This is the dark window in a toy robot's helmet, lit from behind by one lamp. The helmet is a shell 1.5 mm thick, in a front and a rear half. Datum: the lamp's axis where it crosses the joint between the halves; x sideways, y up, z forward.

- It fills an opening in the front half, symmetric about x = 0, with corners at (16.4, 7.4), (17.6, 3.2), (14.5, −2.3), (13.3, −7), (3.2, −8.7) and (2.4, −7.5).
- The helmet's outside is about 20 mm from the middle at the sides and 21 mm at the front.
- The rear half has two stops in the joint plane, at x = ±16 to ±21 and y = 2 to 3.1.
- It carries a 3 mm LED pointing forward, its flange at z = 13.5, its body 4.2 mm long.
- A child's finger must not push it in or pull it out.
- 100,000 a year, used indoors.

The visor goes in from behind, so a flange wider than the opening stops it from being pulled out. To stop it from being pushed in, the flange runs back along both sides of the helmet as wings, which end 0.05 mm short of the rear half's stops. Closing the helmet locks it without screws or glue. Below y = −2 the wings are cut away, since the stops sit higher.

Smoked polycarbonate is tough and lets the lamp shine through while hiding what is behind. The pane is 2.5 mm thick and sits 0.3 mm below the helmet's surface, with 0.1 mm of play round its edge. The flange is 1.15 mm thick.

A tube of 5.2 mm on the back of the pane has a 3.1 mm bore, 4.4 mm deep, for the LED, so the lamp needs no holder of its own. All of this comes from one injection mould.

The model, in CadQuery:

```python
"""Visor. Y is the height above the floor that the toy stands on; the brief's datum lies at (0, 201, 0)."""

from math import copysign, cos, hypot, pi, radians, sin, sqrt, tan
import cadquery as cq

WALL = 1.5
DRAFT, SKIN_DRAFT = 0.6, 1.5
LEAN = 3.5  # of steps in a parting, and of the edges that they follow
PLAY = 0.1  # a side, between mouldings that locate each other
LAND = 2.8  # the part of a deep bore that fits and has no draft
LED_D = 3
LED_L = 4.2
LED_TUBE_D = 5.2
HELMET = [(186.2, -8, 8, -8, 9, 2.2), (187.2, -11.8, 11.8, -12, 14.5, 2.2), (189.5, -14.8, 14.8, -15.5, 17.5, 2.2), (195, -18.6, 18.6, -19.5, 20, 2.2),
          (203, -20.3, 20.3, -21.5, 21, 2.2), (228.6, -20.2, 20.2, -22, 21, 2.1)]
CROWN = 19.6
VISOR = [(16.4, 208.4), (17.6, 204.2), (14.5, 198.7), (13.3, 194), (3.2, 192.3), (2.4, 193.5)]
VISOR_FLANGE, WING_Y, APRON_Z = [(22, 209.7), (22, 196), (15.7, 193), (3, 191)], 199, 9.5
VISOR_LAMP = (0, 201, 13.5)


def both(half):
    """A symmetric outline from its right half."""
    return half + [(-x, y) for x, y in reversed(half)]


def outline(points, z=0, grow=0):
    """A closed wire through corners (x, y) at height z, moved outward by grow."""
    spots = [cq.Vector(x, y, z) for x, y in points]
    after = spots[1:] + spots[:1]
    turn = copysign(1, sum(b.cross(c).z for b, c in zip(spots, after)))
    moved = []
    for a, b, c in zip(spots[-1:] + spots[:-1], spots, after):
        m, n = ((q - p).normalized().cross(cq.Vector(0, 0, turn)) for p, q in ((a, b), (b, c)))
        moved.append(b + (m + n) * (grow / (1 + m.dot(n))))
    return cq.Wire.makePolygon(moved, close=True)


def pad(points, z0, z1, draft=DRAFT, grow=0):
    """A prism that has the given outline at z0 and widens by draft toward z1."""
    wide = grow + abs(z1 - z0) * tan(radians(draft))
    return cq.Workplane(obj=cq.Solid.makeLoft([outline(points, z0, grow), outline(points, z1, wide)], True))


def domed(row, depth):
    """Rows that close a body as a dome, ending at the row's place."""
    v, u0, u1, w0, w1, n = row
    u = (u0 + u1) / 2
    return [(v + depth * (1 - sqrt(1 - f * f)), u + (u0 - u) * f, u + (u1 - u) * f, w0 * f, w1 * f, n)
            for f in (0.12, 0.2, 0.3, 0.4, 0.5, 0.6, 0.7, 0.8, 0.87, 0.93, 0.97, 0.99, 1)]


def even(rows, step):
    """Rows at even steps, on curves that pass through the given ones and never overshoot them."""
    steps = [hypot(b[0] - a[0], max(abs(q - p) for p, q in zip(a[1:5], b[1:5]))) for a, b in zip(rows, rows[1:])]
    rates = [[(q - p) / h for p, q in zip(a, b)] for a, b, h in zip(rows, rows[1:], steps)]
    slopes = [rates[0], *([2 * p * q / (p + q) if p * q > 0 else 0 for p, q in zip(a, b)] for a, b in zip(rates, rates[1:])), rates[-1]]
    out, count = [], round(sum(steps) / step)
    for i in range(count + 1):
        s, k = i * sum(steps) / count, 0
        while k < len(steps) - 1 and s > steps[k]:
            s, k = s - steps[k], k + 1
        t, h = s / steps[k], steps[k]
        out.append([(1 + 2 * t) * (1 - t) ** 2 * a + t * (1 - t) ** 2 * h * p + t * t * (3 - 2 * t) * b + t * t * (t - 1) * h * q
                    for a, b, p, q in zip(rows[k], rows[k + 1], slopes[k], slopes[k + 1])])
    return out


def arch_points(row, tilt, over, count=14):
    """Evenly spaced points on one half of a row's section, which begins a little past the parting and leans in for draft."""
    v, u0, u1, _, w1, n = row
    half, high = (u1 - u0) / 2, w1 + over
    lean = tan(radians(SKIN_DRAFT)) * high
    fine = []
    for k in range(121):
        t = pi * (1 - cos(pi * k / 120)) / 2
        rise = abs(sin(t)) ** (2 / n) if 0 < k < 120 else 0
        fine.append(cq.Vector(u0 + half + (half - lean * rise) * copysign(abs(cos(t)) ** (2 / n), cos(t)), v + tilt * lean * rise, high * rise - over))
    run = [0]
    for a, b in zip(fine, fine[1:]):
        run.append(run[-1] + (b - a).Length)
    points = [fine[0]]
    for k in range(1, count):
        s = run[-1] * k / count
        i = max(j for j, length in enumerate(run) if length <= s)
        points.append(fine[i] + (fine[i + 1] - fine[i]) * ((s - run[i]) / (run[i + 1] - run[i])))
    return points + [fine[-1]]


def arch(points, tilt):
    slope = tan(radians(SKIN_DRAFT))
    ways = [cq.Vector(-slope, tilt, 1) * (points[1] - points[0]).Length,
            cq.Vector(-slope, -tilt, -1) * (points[-1] - points[-2]).Length]
    curve = cq.Edge.makeSpline(points, tangents=ways, parameters=list(range(len(points))), scale=False)
    return cq.Wire.assembleEdges([curve, cq.Edge.makeLine(points[-1], points[0])])


def net(rows, end, step, over):
    """The points of a sculpted half body, each with its outward normal."""
    rows = even(rows[:-1] + domed(rows[-1], -end)[::-1], step)
    grid = [arch_points(r, 0.6 - 1.2 * i / (len(rows) - 1), over) for i, r in enumerate(rows)]

    def near(line, k):
        return line[min(k + 1, len(line) - 1)] - line[max(k - 1, 0)]

    def across(line, k):
        return near(line, k) if 0 < k < len(line) - 1 else cq.Vector(0, 0, -1 if k else 1)

    return [[(p, near([g[j] for g in grid], i).cross(across(line, j)).normalized()) for j, p in enumerate(line)] for i, line in enumerate(grid)]


def skin(rows, inset, end, step=3.5, over=0.7):
    """The front half of a smooth body lofted along Y; inset moves its face inward.
    end: depth of the dome there; over: how far it runs past the parting."""
    lines, wires, slope = net(rows, end, step, over), [], tan(radians(SKIN_DRAFT))
    for i, line in enumerate(lines):
        points = [p - n * inset for p, n in line]
        for j in (0, -1):
            points[j] = cq.Vector(points[j].x, points[j].y, line[j][0].z - 0.12 * inset)
        tilt = (0.6 - 1.2 * i / (len(lines) - 1)) * slope
        if i in (0, len(lines) - 1):
            level, foot = sum(p.y for p in points) / len(points), points[0].z
            points = [cq.Vector(p.x, level + tilt * abs(p.z - foot), p.z) for p in points]
        wires.append(arch(points, tilt))
    return cq.Workplane(obj=cq.Solid.makeLoft(wires))


def helmet_skin(inset):
    return skin(HELMET, inset, CROWN)


def lamp_tube(at):
    """A holder on the back of a lens, into which a lamp is glued up to its rim."""
    r = LED_TUBE_D / 2
    return cq.Workplane(obj=cq.Solid.makeCone(r, r + 12 * tan(radians(1)), 12, cq.Vector(*at)))


def lamp_bore(at):
    r = LED_D / 2 + 0.04
    return (
        cq.Workplane("XZ", origin=at)
        .polyline([(0, -1), (r + 0.25, -1), (r + 0.25, 0), (r, 0.3), (r, LAND), (r - 0.3, LED_L + 0.2), (0, LED_L + 0.2)])
        .close()
        .revolve(360, (0, 0, 0), (0, 1, 0))
    )


lens = helmet_skin(0.3).intersect(pad(both(VISOR), 24, 3, grow=-PLAY))
flange = helmet_skin(WALL + 0.15).intersect(pad(both(VISOR_FLANGE), 24, 0.05))
hollow = helmet_skin(WALL + 1.3).cut(lamp_tube(VISOR_LAMP))
apron = pad([(-25, 185), (25, 185), (25, WING_Y), (-25, WING_Y)], APRON_Z, -2, LEAN)

result = lens.union(flange).cut(hollow).cut(lamp_bore(VISOR_LAMP)).cut(apron)
```
